- Closes the slanted opening of a robot joint over its electronics. A red status lamp inside must be visible.
- Datum: centre of the housing's seat; u runs up the slope, w outward.
- Seat: lens-shaped, 132.9 x 115.5 mm, with M3 threads 5.5 mm deep at (-55, 0), (20, 46.5) and (20, -46.5).
- Between them lies a foam gasket, 1.5 mm thick when free, which must end up 1 mm thick.
- Inside: a Ø78 circuit board, tilted 45° to the seat, whose edge stands out to w = 35 near u = -3. A cable loop reaches w = 15 near u = 45.
- People work beside it, so no sharp edges or proud screw heads; it must survive knocks.
- Coolant mist.
- 1,200 a year.

The lamp, the knocks and the coolant together point to a smoked transparent polyamide (PA12 type): it is tough, withstands coolant, and is clear enough for a red light while it hides the board. At 1,200 a year an injection mould pays.

Smoked polycarbonate would do for the lamp and the knocks, but coolant can craze and crack it where it is under stress, as it is round the screws.

The cap leaves the mould square to its seat, so every section is narrower than the one below. The sides run in from 113 mm across at the foot to a shallow dome of 200 mm radius, with a 2.5 mm edge radius. The dome leans to follow the tilted board. The wall is about 2.5 mm.

Each screw sits at the bottom of a well, Ø6.2 at its floor and slightly wider outward, so its head stays below the surface and the core pulls out. The floor is 2 mm thick. A boss round each well runs into the side wall. With plain mouths, the wall outside the well would thin to nothing at the two upper screws, a sharp lip that can cut a hand. Each mouth therefore has a 0.5 mm radius, which ends that wall where it is still about 1 mm thick.

Under each screw a Ø5.4 foot, 1 mm high, lands on the housing. It sets the gasket's squeeze, as long as the screw does not crush it. Round its Ø3.4 hole the foot has 13.8 mm², which yields at about 60 MPa, or 830 N, and an M3 screw pulls that hard at about 0.5 Nm. Tighten to 0.3 Nm, which gives 500 N and 36 MPa.

The model, in FreeCAD:

```python
"""Large cap. x is u; z = 0, from which CAP's w counts too, is its underside, 1 mm above the housing's seat."""

import math
import FreeCAD as App
import Part
from FreeCAD import Vector

DOME_R = 200
CAP_WALL = 2.5
CAP_FLOOR = 2
GASKET = 1
FOOT_R = 2.7

R = 59  # outside radius of the housing, two round tubes that meet at a right angle
SLANT = 24  # the housing's slanted face above the crossing of its tubes' axes
CAP = ((-37, 28, 63.5, 7, 51), (-8, 55, 61, 14, 40), (-1.5, 62, 59.5, 21, 36))  # sections: low end (u, w), high end (u, w), half width
CROWN = 3  # top of the dome above the last section but one
Y = Vector(0, 1, 0)
Z = Vector(0, 0, 1)


def lens_size(lift=0):
    """Half length, half width and waist of the slanted face."""
    waist = (SLANT + lift * math.sqrt(2)) / 2
    return (R - waist) * math.sqrt(2), math.sqrt(R ** 2 - waist ** 2), waist / R


def lens(middle, along, half_length, half_width, waist):
    """Two elliptic arcs with their corners smoothed; with no waist, an ellipse."""
    start = math.asin(waist)
    turns = [math.pi / 2 - (math.pi / 2 - start) * k / 4.5 for k in range(5)]
    quarter = [(half_length * (math.sin(t) - waist) / (1 - waist), half_width * math.cos(t) / math.cos(start)) for t in turns]
    half = quarter + [(-u, v) for u, v in quarter[::-1]]
    points = half + [(u, -v) for u, v in half[-2:0:-1]]
    curve = Part.BSplineCurve()
    curve.interpolate(
        Points=[middle + along * u + Y * v for u, v in points],
        PeriodicFlag=True,
        Parameters=[float(k) for k in range(19)],
    )
    return Part.Wire(curve.toShape())


def cap_screws():
    """On the slanted face, each with x toward the nearest wall."""
    length = lens_size()[0]
    u = round(0.3 * length)
    v = round(math.sqrt(R ** 2 - (SLANT / 2 + u / math.sqrt(2)) ** 2)) - 6.5
    places = [(11 - round(length), 0, 180), (u, v, 70), (u, -v, -70)]
    return [App.Placement(Vector(x, y, 0), App.Rotation(Z, turn)) for x, y, turn in places]


def at_screws(body):
    """A copy of the body at each of the cap's screws."""
    copies = []
    for place in cap_screws():
        copy = body.copy()
        copy.Placement = place.multiply(copy.Placement)
        copies.append(copy)
    return Part.makeCompound(copies)


def cap_body(wall=0):
    """The cap's outside, or with a wall its inside. It stands on z = 0 and leaves the mould along z."""
    length, width, waist = lens_size(GASKET)
    sections = []
    for k, (u0, w0, u1, w1, half) in enumerate(((-length, 0, length, 0, width), *CAP)):
        low, high = Vector(u0, 0, w0), Vector(u1, 0, w1)
        along = (high - low).normalize()
        low, high = low + along * (wall * (1.4 if k == 0 else 1.1)), high - along * (wall * 1.1)
        middle = (low + high) * 0.5
        sections.append(lens(middle, along, (high - low).Length / 2, half - wall * 1.05, waist * (1, 0.6, 0, 0)[k]))
        if k == 2:
            centre = middle + along.cross(Y) * (CROWN - DOME_R)
    dome = Part.makeSphere(DOME_R - wall)
    dome.Placement = App.Placement(centre, App.Rotation(Vector(1, 0, 0), -90))  # poles and seam clear of the cap
    body = Part.makeLoft(sections, True, False, False, 8).common(dome)
    if not wall:
        rim = [edge for face in body.Faces if isinstance(face.Surface, Part.Sphere) for edge in face.Edges]
        body = body.makeFillet(2.5, rim)
    return body


def cap_wells():
    profile = [(0, -1), (1.7, -1), (1.7, CAP_FLOOR), (3.1, CAP_FLOOR), (4, 62), (0, 62), (0, -1)]
    face = Part.Face(Part.makePolygon([Vector(x, 0, z) for x, z in profile]))
    return at_screws(face.revolve(Vector(0, 0, 0), Z, 360))


def cap_bosses():
    low = 9 / 2
    high = low + 70 * math.tan(math.radians(0.8))
    end = Part.makeCone(low, high, 70, Vector(0, 0, -1), Z, 180).rotated(Vector(0, 0, 0), Z, 90)
    profile = [(-low, -1), (low, -1), (high, 69), (-high, 69), (-low, -1)]
    web = Part.Face(Part.makePolygon([Vector(0, y, z) for y, z in profile])).extrude(Vector(20, 0, 0))
    return at_screws(end.fuse(web))


def cap_feet():
    base = Vector(0, 0, -GASKET)
    return at_screws(Part.makeCylinder(FOOT_R, GASKET, base).cut(Part.makeCylinder(1.7, GASKET, base)))


room = cap_body(CAP_WALL).cut(cap_bosses())
gate = Part.makeBox(1, 4, 1, Vector(lens_size(GASKET)[0] - 0.4 - 0.5, -2, 0))  # a land where the gate is cut off

outside = cap_body().cut(cap_wells())
mouths = [
    edge
    for face in outside.Faces
    if isinstance(face.Surface, Part.Cone)
    for edge in face.Edges
    if isinstance(edge.Curve, Part.BSplineCurve)
]
outside = outside.makeFillet(0.5, mouths)  # the wells' mouths, which would else have a sharp lip

result = outside.cut(room).fuse(gate).removeSplitter().fuse(cap_feet())
Part.show(result)
```
